Two of these hook a therapy shoe onto its footplate, so a year takes 600. Each screws up into an M4 insert, 6 mm long and flush with the sole's underside, in a hole that the footbed closes 7.4 mm up at the toe and higher at the heel, and slides into a keyhole of the 4 mm plate on which the sole lies, with an 11 mm entry and a 6.2 mm slot; a steel arm swings 11 mm below the plate's top. The shoe can pull up on one post with about 110 N, goes on and off for each patient, and is wiped with disinfectant.

The head must pass the 11 mm entry and not the 6.2 mm slot: 10 mm does both. It is 2.5 mm thick and ends 6.8 mm below the plate's top, 4.2 mm above the arm.

The neck is 5.8 mm across, for 0.4 mm of play in the slot. It is 4.3 mm long, so the head slides 0.3 mm under the plate instead of binding. Its upper shoulder tightens against the insert, flush with the sole, which sets that gap without measuring.

Above the shoulder a 3 mm undercut lets the M4 thread run out. It is the weakest section: 110 N on 7.1 mm² is 16 MPa. 303 stainless turns quickly from bar, stands wet cleaning and does not wear out in the slot as a plastic hook would. A 1.6 mm screwdriver slot in the head drives it.

The model, in CadQuery:

```python
"""Shoe post."""

import cadquery as cq

FOOTPLATE_T = 4
KEYHOLE_SLOT = 6.2
SHOE_POST = [(10, -FOOTPLATE_T - 2.8), (KEYHOLE_SLOT - 0.4, -FOOTPLATE_T - 0.3), (3, 0), (4, 1.5), (0, 7)]
SHOE_POST_SLOT = (1.6, 1.2)  # width, depth

(wide, deep), head = SHOE_POST_SLOT, SHOE_POST[0][1]
edge = 0.3
(head_d, _), (shank_d, shank_z), (neck_d, neck_z), (tip_d, tip_z), (_, top) = SHOE_POST

# Points (r, z), from the lower end up, with the outside edges broken
outline = [
    (0, head),
    (head_d / 2 - edge, head),
    (head_d / 2, head + edge),
    (head_d / 2, shank_z - edge),
    (head_d / 2 - edge, shank_z),
    (shank_d / 2, shank_z),
    (shank_d / 2, neck_z - edge),
    (shank_d / 2 - edge, neck_z),
    (neck_d / 2, neck_z),
    (neck_d / 2, tip_z),
    (tip_d / 2 - edge, tip_z),
    (tip_d / 2, tip_z + edge),
    (tip_d / 2, top - edge),
    (tip_d / 2 - edge, top),
    (0, top),
]

slot = cq.Workplane("XY", origin=(0, 0, head)).rect(12, wide).extrude(deep)

result = (
    cq.Workplane("XZ")
    .polyline(outline)
    .close()
    .revolve(360, (0, 0, 0), (0, 1, 0))
    .cut(slot)
)
```
